A hardened 2.0 mm h6 gear pin in a small servo ends in a glass-filled nylon plate 1.4 mm thick, and pushes sideways on it with 170 N at stall. A bush has to carry the pin there, flush with the plate's underside. The end of a turning gear, 3.4 mm across, runs 1.55 mm above that underside and must rub on the bush and not on the nylon; there is grease, and 20,000 pieces are needed a year.

Pressed straight into the plate, the pin would load the nylon with 170 / (2.0 x 1.4) = 61 MPa, and it would creep. A bush 5.5 mm across brings that down to 170 / (5.5 x 1.1) = 28 MPa, counting only the length between the chamfers.

It is 1.5 mm long, so it stands 0.1 mm above the plate and offers the gear a brass face with 0.05 mm to spare.

Free-cutting brass C360 runs well against hardened steel and is turned from rod, knurled outside for grip and reamed. The bore is 2.01 mm, close enough to keep the gear's centre. Chamfers of 0.15 mm at both ends lead the bush into its seat and the pin into the bush.

CAD program (CadQuery, mm):

```python
"""Deck bush."""

import cadquery as cq

CENTRE_PIN = (2.0, 13)
BUSH_PLAY = 0.01
DECK_BUSH = (5.5, 1.5)
BUSH_CHAMFER = 0.15


def pin_bush(d, length, pin):  # knurled outside
    return (
        cq.Workplane("XY")
        .circle(d / 2)
        .circle((pin[0] + BUSH_PLAY) / 2)
        .extrude(length)
        .edges("%CIRCLE")
        .chamfer(BUSH_CHAMFER)
    )


result = pin_bush(*DECK_BUSH, CENTRE_PIN)
```
